A solar panel rolls on a fixed 10 mm rod above a deck rail, and this block holds the rod in its rear half. The rail is a 25.4 mm wide aluminium tube with a 1.5 mm wall, and the rod's axis runs along it, 19.3 mm above its top and over its centre line. A collar clamped on the rod bears on the block's front end. On the rear end sits a loose spool with a recess 16.4 mm wide and 3.3 mm deep, which has to stay in place until the rod is pushed through. The rod loads the block with about 75 N across its axis. Two are made a year and work outdoors in dry weather.

With 75 N on a 10 mm rod, PETG is strong enough, and printing gives the bore, spigot and screw seats in one piece.

The block is 25.4 mm wide, to match the rail, and 44 mm long. The bore is 10.5 mm, so the rod slides through even if the supports are slightly out of line. A 16 mm spigot, 3 mm long, carries the spool with 0.2 mm of play all round.

Two 4.2 mm tapping screws, 24 mm apart, hold a 5 mm floor to the rail. Their 9 mm access holes cross the bore, so the screws go in before the rod. About 29 mm of bore is left to carry it.

I print it standing on its front end. The bore comes out round, and the rod's pull runs along the layers instead of parting them. A shallow groove runs along the top.

CAD program (build123d, mm):

```python
"""Rear hinge block."""

from collections import namedtuple
from build123d import *

TUBE = 25.4
HALF = TUBE / 2
SIDES = (-1, 1)
DECK_Z = 387
DECK_TOP = DECK_Z + HALF
ROD_D = 10
ROD_Z = 419
ROD_PLAY = 0.5
ROD_HIGH = ROD_Z - DECK_TOP
SPIGOT_D = 16
SPIGOT = 3
HINGE_WIDE = TUBE
HINGE_REAR = 44
HINGE_SCREW = 10
FOOT_T = 5
FROM_ZERO = (Align.CENTER, Align.CENTER, Align.MIN)
UP = (0, 0, 1)
FAR = (0, 1, 0)
REAR = (1, 0, 0)
Drilled = namedtuple("Drilled", "at way d depth tapped", defaults=[False])


def facing(at, way, spin=0):
    """A place whose z axis points along way."""
    across = REAR if abs(Vector(way).normalized().X) < 0.9 else FAR
    return Plane(at, x_dir=across, z_dir=way).location * Rot(0, 0, spin)


def drill(holes):
    """Cuts a list of holes into the part being built."""
    for d, depth in sorted({(h.d, h.depth) for h in holes}):
        with Locations(*[facing(h.at, h.way) for h in holes if (h.d, h.depth) == (d, depth)]):
            Cylinder(d / 2, depth, align=FROM_ZERO, mode=Mode.SUBTRACT)


def outline(points, radii=None):
    """A polygon; radii gives the radius at each corner that is rounded, by its number."""
    with BuildSketch(mode=Mode.PRIVATE) as shape:
        with BuildLine():
            Polyline(*points, close=True)
        make_face()
        for k, radius in (radii or {}).items():
            fillet(shape.vertices().sort_by_distance((*points[k], 0))[0], radius)
    face = shape.face()
    return face if face.normal_at().Z > 0 else -face


def both(*xs):
    return [i * x for x in xs for i in SIDES]


def screw_seats(spots, high, d=4.5, head=9, floor=FOOT_T):
    drill([Drilled((*p, 0), UP, d, floor) for p in spots] + [Drilled((*p, floor), UP, head, high) for p in spots])


long = HINGE_REAR
end = 1

a, top = HINGE_WIDE / 2, ROD_HIGH + 12
with BuildPart() as part:
    extrude(Plane.YZ * outline([(-a, 0), (a, 0), (a, ROD_HIGH), (9, top), (5, top), (5, top - 3), (-5, top - 3), (-5, top), (-9, top), (-a, ROD_HIGH)], {2: 8, 9: 8}), long / 2, both=True)
    with Locations(facing((end * long / 2, 0, ROD_HIGH), (end, 0, 0))):
        Cylinder(SPIGOT_D / 2, SPIGOT, align=FROM_ZERO)
    drill([Drilled((-end * long / 2, 0, ROD_HIGH), (end, 0, 0), ROD_D + ROD_PLAY, long + SPIGOT)])
    screw_seats([(x, 0) for x in both(long / 2 - HINGE_SCREW)], top)

result = part.part
```
